Please design the pin on which a drive wheel's suspension arm swings, 5 degrees each way, under an indoor robot. All positions run along the pin from the outer face of the first bracket cheek.

The cheeks lie at 0 to 4 and 42 to 46 mm, with reamed 12 H7 holes in line. Between them the arm carries two bronze bushes of 12.03 mm bore, their bodies at 5.5 to 17.5 and 28.5 to 40.5 mm. The wheel stands beside the arm, so it twists the arm: at worst the bushes load the pin with 1,600 N each, in opposite directions.

The pin must not work its way out, and a technician must be able to draw it sideways with hand tools. There is 60 mm free beyond the first cheek and 10 mm beyond the second. Floors are dry, with some dust. Quantity: 600 a year.

Two opposed loads of 1,600 N, 23 mm apart, give 1,600 × 23 / 42 = 876 N at each cheek. The bending moment at a bush is 876 × 9.5 = 8,300 N mm. On a diameter of 11.97 mm that is about 50 MPa, which C45 carries without heat treatment.

The 11.97 mm shank slides into the reamed cheeks and runs in the bushes with 0.06 mm of play. A 16 mm head, 3 mm thick, stops it at one cheek. Past the other, a groove of 9 mm diameter, 1.3 wide and starting at 46.7 mm, takes a standard DIN 6799 clip. The groove lies outside the loaded length, so it doesn't weaken the pin where it bends, and the clip comes off with a screwdriver.

The pin is turned from bar, parted off and faced on the head, then blackened. A 0.8 mm chamfer leads it through the bushes.

The model, in CadQuery:

```python
"""Pivot pin."""

import cadquery as cq

PIVOT_D = 12
PIVOT_PLAY = 0.03
PIN_HEAD_D, PIN_HEAD_H, PIN_L, GROOVE_D, GROOVE_W, GROOVE_Z = 16, 3, 51, 9, 1.3, 46.7  # groove for DIN 6799 9

r, head = (PIVOT_D - PIVOT_PLAY) / 2, PIN_HEAD_D / 2

result = (
    cq.Workplane("XY")
    .circle(head)
    .extrude(-PIN_HEAD_H)
    .union(cq.Workplane("XY").circle(r).extrude(PIN_L))
    .faces(">Z")
    .chamfer(0.8)
    .faces("<Z")
    .chamfer(0.5)
    .cut(cq.Workplane("XY", origin=(0, 0, GROOVE_Z)).circle(head).circle(GROOVE_D / 2).extrude(GROOVE_W))
)
```
